In a drone's ball camera, 138 mm across, this side of the yoke holds the motor that tilts the camera drum; x runs outward along the tilt axis from the ball's centre, y toward the rear. The drum ends at x 33 mm; the motor, 35 mm across with four M2.5 on a 20 mm circle, has its fixed face at x 51. A metal bridge at y 71 takes two 2.9 mm screws at x 37.5, 10 mm above and below the axis, and a domed cover takes five 2.2 mm screws on a 52 mm radius; a 5 mm pin on the drum, 30 mm above the axis when level, must stop 5° beyond 30° up and 90° down. The drum loads both sides together with 15 N, a thin cable runs from bridge to motor, and 60 are made a year.

One piece has to be a motor housing, a bracket, a cover mount and an end stop, under a light load. Sintered PA12 does all this without tools or inserts, as the screws form their own threads.

The base is a disc 3 mm thick, from x 34 to 37, trimmed to the ball's radius; it leaves 1 mm to the drum. The motor sits in a 36 mm bore inside a 40 mm cup. The cup's floor is 2.5 mm thick and takes the four motor screws from outside.

A leg, 7 mm thick and 32 mm high, runs back to the bridge. Its screw holes go 11 mm deep along the leg, so the screws pull in line with it.

The stop is a curved slot in the disc, 5.6 mm wide on a 30 mm radius. Its ends catch the drum's pin, so no extra part is needed. Five short posts carry the cover, and a 3.5 mm hole through the leg leads the cable to a slot in the cup's floor.

The part in FreeCAD (millimetres):

```python
"""Motor cheek."""

import math
import FreeCAD as App
import Part
from FreeCAD import Vector

PILOT_22 = 1.7
PILOT_29 = 2.3
CLEAR = {2: 2.4, 2.5: 2.9, 3: 3.4, 4: 4.5, 5: 5.5}  # ISO 273 medium
BALL_R = 69
DRUM_HALF = 33
CHEEK_X = (34, 37)
GM_D, GM_H, GM_PCD, GM_BORE, GM_FLOOR = 35, 18, 20, 7, 2.5  # gimbal motors
BRIDGE_Y = 71
BRIDGE_W = 82
BRIDGE_H = 32
BRIDGE_HOLES = (75, 20)
TILT_MOTOR = App.Placement(Vector(DRUM_HALF + GM_H, 0, 0), App.Rotation(Vector(0, 1, 0), -90))
DOME_SCREWS = [(52 * math.cos(math.radians(a)), 52 * math.sin(math.radians(a))) for a in range(60, 360, 60)]
DOME_POST = 40
TILT_RANGE = (-30, 90)
OVERRUN = 5
TILT_STOP_R = 30
FAR = 2000


def block(x, y, z):
    return Part.makeBox(x[1] - x[0], y[1] - y[0], z[1] - z[0], Vector(x[0], y[0], z[0]))


def about(middle, width):
    return middle - width / 2, middle + width / 2


def rod(d, start, end):
    way = Vector(*end) - Vector(*start)
    return Part.makeCylinder(d / 2, way.Length, Vector(*start), way)


def post(d, x, y, z0, z1):
    return rod(d, (x, y, z0), (x, y, z1))


def spanwise(d, centre, x0, x1):
    return rod(d, (x0, *centre), (x1, *centre))


def lengthwise(d, x, z, y0, y1):
    return rod(d, (x, y0, z), (x, y1, z))


def square(pcd):
    """Four holes on a circle, at 45 degrees."""
    return grid(pcd / math.sqrt(2), pcd / math.sqrt(2))


def grid(dx, dy):
    return [(i * dx / 2, j * dy / 2) for i in (-1, 1) for j in (-1, 1)]


def motor_holes(motor, z0, z1):
    """Four screw holes and the cable's way, on the axis of a gimbal motor."""
    holes = [post(GM_BORE + 1, 0, 0, z0, z1)]
    holes += [post(CLEAR[2.5], x, y, z0, z1) for x, y in square(GM_PCD)]
    return [hole.transformed(motor.toMatrix()) for hole in holes]


def ball_zone(radius, x0, x1):
    def rim(x):
        return Vector(x, math.sqrt(radius**2 - x**2), 0)

    arc = Part.Arc(rim(x0), rim((x0 + x1) / 2), rim(x1)).toShape()
    sides = Part.makePolygon([rim(x1), Vector(x1, 0, 0), Vector(x0, 0, 0), rim(x0)])
    profile = Part.Face(Part.Wire([arc] + sides.Edges))
    return profile.revolve(Vector(0, 0, 0), Vector(1, 0, 0), 360)


def yoke_leg():
    return block((CHEEK_X[0], BRIDGE_W / 2), (49, BRIDGE_Y), about(0, BRIDGE_H))


def cheek():
    """A side of the yoke: the disc under a dome, and its leg to the bridge."""
    x = BRIDGE_HOLES[0] / 2
    side = ball_zone(BALL_R, *CHEEK_X)
    side = side.multiFuse([yoke_leg(), *(spanwise(6, p, CHEEK_X[0], DOME_POST) for p in DOME_SCREWS)]).removeSplitter()
    side = side.cut([spanwise(PILOT_22, p, CHEEK_X[0] + 1, FAR) for p in DOME_SCREWS])
    return side.cut([lengthwise(PILOT_29, x, z, BRIDGE_Y - 11, FAR) for z in about(0, BRIDGE_HOLES[1])])


def arc_slot(radius, start, end, width, x0, x1):
    """A round-ended slot along an arc about the X axis, angles from +Y."""
    def at(r, angle, along=0.0):
        a = math.radians(angle)
        return Vector(x0, r * math.cos(a) - along * math.sin(a), r * math.sin(a) + along * math.cos(a))

    w = width / 2
    middle = (start + end) / 2
    outline = Part.Wire([
        Part.Arc(at(radius + w, start), at(radius + w, middle), at(radius + w, end)).toShape(),
        Part.Arc(at(radius + w, end), at(radius, end, w), at(radius - w, end)).toShape(),
        Part.Arc(at(radius - w, end), at(radius - w, middle), at(radius - w, start)).toShape(),
        Part.Arc(at(radius - w, start), at(radius, start, -w), at(radius + w, start)).toShape(),
    ])
    return Part.Face(outline).extrude(Vector(x1 - x0, 0, 0))


seat = TILT_MOTOR.Base.x
side = cheek()
side = side.fuse(spanwise(GM_D + 5, (0, 0), CHEEK_X[0], seat + GM_FLOOR)).removeSplitter()
side = side.cut([spanwise(GM_D + 1, (0, 0), 0, seat), *motor_holes(TILT_MOTOR, -4, 1)])
side = side.cut([block((seat - 2, FAR), (0, 25), (-2, 2)), rod(3.5, (BRIDGE_HOLES[0] / 2, BRIDGE_Y + 1, 0), (39, 45, 0))])  # cable way
side = side.cut(arc_slot(TILT_STOP_R, 90 + TILT_RANGE[0] - OVERRUN, 90 + TILT_RANGE[1] + OVERRUN, 5.6, *CHEEK_X))  # tilt stop

result = side.removeSplitter()
Part.show(result)
```
